- Job: join the landing struts of a 210 kg drone to the underside of its hull, at four places.
- Datum: the aircraft's centre line and the flat underside of the hull floor.
- Hull side: two M8 bolts, 430 and 478 mm out from the centre line, pass down through rail and floor.
- Strut side: two 32 mm tubes lie in a plane that slopes outward by 25 degrees from the vertical. Their inner surface meets the floor's underside 504 mm out.
- Each tube has one M8 bolt square to that plane, 49 mm down the slope and 32 mm to either side of the hull bolts' line.
- Load: 1.7 kN per place in a level 3 g landing; allow 2.4 kN at the worst one, along the slope.
- Outdoors, on grass. 40 a year.

Two flat faces, 65 degrees of bend apart, are all that the bolts ask for, so one folded plate does the job without a weld. It is laser-cut from 5 mm 5052-H32, which takes the fold at an inside radius of 8 mm.

The tubes' axis runs 18.5 mm from the middle of the plate, so the landing load bends it. At the row of strut bolts, 110 mm less two 9 mm holes leaves 92 mm. That gives 2400 x 18.5 / (92 x 5² / 6) = 116 MPa. The weakest section is where the fold runs into the foot: the plate is whole there, but its middle lies 24.6 mm from the tubes' axis. That gives 2400 x 24.6 / (110 x 5² / 6) = 129 MPa, against a yield of 160 MPa. A 4 mm plate would reach about 176 MPa at the strut bolts alone, and yield.

The 110 mm width leaves 23 mm from each strut bolt to the edge. The foot runs in to 410 mm, 20 mm past the inner hull bolt. Both free ends have rounded corners.

The part in CadQuery (millimetres):

```python
"""Leg gusset. Joins a corner of the hull to its struts.
x runs out from the aircraft's centre line, y along it from the hull bolts' line, and z up from the ground; the floor's underside is at z = 499."""

from math import cos, radians, sin, tan
import cadquery as cq

HULL_Z = 500
FLOOR_T = 1
RAIL_Y = 280
RAIL_BOLTS = (430, 478)
SKID_X = 745
SKID_T = 5
TUBE_D = 32
SPLAY = 25
LEG_TOP = 486
LEG = (-962, -812, -312)  # a strut's open end, bend and top bolt, along the aircraft from its middle; only the bolt counts here
GUSSET_W, GUSSET_T, GUSSET_X, GUSSET_L = 110, 5, 410, 62
CLEAR = {3: 3.2, 4: 4.5, 5: 5.5, 6: 6.6, 8: 9, 12: 12.5}
SIDES = (1, -1)


def setback(angle, radius, t):
    """From the outer corner of a fold to the start of its radius."""
    return (radius + t) * tan(radians(abs(angle)) / 2)


AXIS_Z = SKID_T + TUBE_D / 2
TRUSS = cq.Workplane(
    cq.Plane(origin=(SKID_X, 0, AXIS_Z), xDir=(0, 1, 0), normal=(cos(radians(SPLAY)), 0, sin(radians(SPLAY))))
)
GUSSET_FACE = TRUSS.workplane(offset=-TUBE_D / 2)  # the tubes lie against it
GUSSET_TOP = HULL_Z - FLOOR_T
GUSSET_KNEE = (GUSSET_TOP - GUSSET_FACE.plane.origin.z) / cos(radians(SPLAY))

t, r, angle = GUSSET_T, 1.6 * GUSSET_T, 90 - SPLAY
back = setback(angle, r, t)
knee = GUSSET_FACE.plane.toWorldCoords((0, GUSSET_KNEE, 0)).x
inner_knee = knee - setback(angle, 0, t)
ear_end = GUSSET_KNEE - back - GUSSET_L
tip = GUSSET_FACE.plane.toWorldCoords((0, ear_end, 0))
inner_tip = GUSSET_FACE.plane.toWorldCoords((0, ear_end, -t))

gusset = (
    cq.Workplane("XZ")
    .polyline([
        (GUSSET_X, GUSSET_TOP),
        (knee, GUSSET_TOP),
        (tip.x, tip.z),
        (inner_tip.x, inner_tip.z),
        (inner_knee, GUSSET_TOP - t),
        (GUSSET_X, GUSSET_TOP - t),
    ])
    .close()
    .extrude(GUSSET_W / 2, both=True)
)

# the bend
gusset = (
    gusset.edges(cq.selectors.NearestToPointSelector((knee, 0, GUSSET_TOP)))
    .fillet(r + t)
    .edges(cq.selectors.NearestToPointSelector((inner_knee, 0, GUSSET_TOP - t)))
    .fillet(r)
)

# the corners of the foot and the ear
gusset = (
    gusset.edges("|Z")
    .fillet(20)
    .edges(cq.selectors.ParallelDirSelector(GUSSET_FACE.plane.zDir))
    .fillet(12)
)

# the bolt holes
gusset = (
    gusset.copyWorkplane(cq.Workplane("XY", origin=(0, 0, GUSSET_TOP)))
    .pushPoints([(x, 0) for x in RAIL_BOLTS])
    .hole(CLEAR[8], t)
    .copyWorkplane(GUSSET_FACE)
    .pushPoints([(k * (-LEG[2] - RAIL_Y), LEG_TOP) for k in SIDES])
    .hole(CLEAR[8], t)
)

result = gusset
```
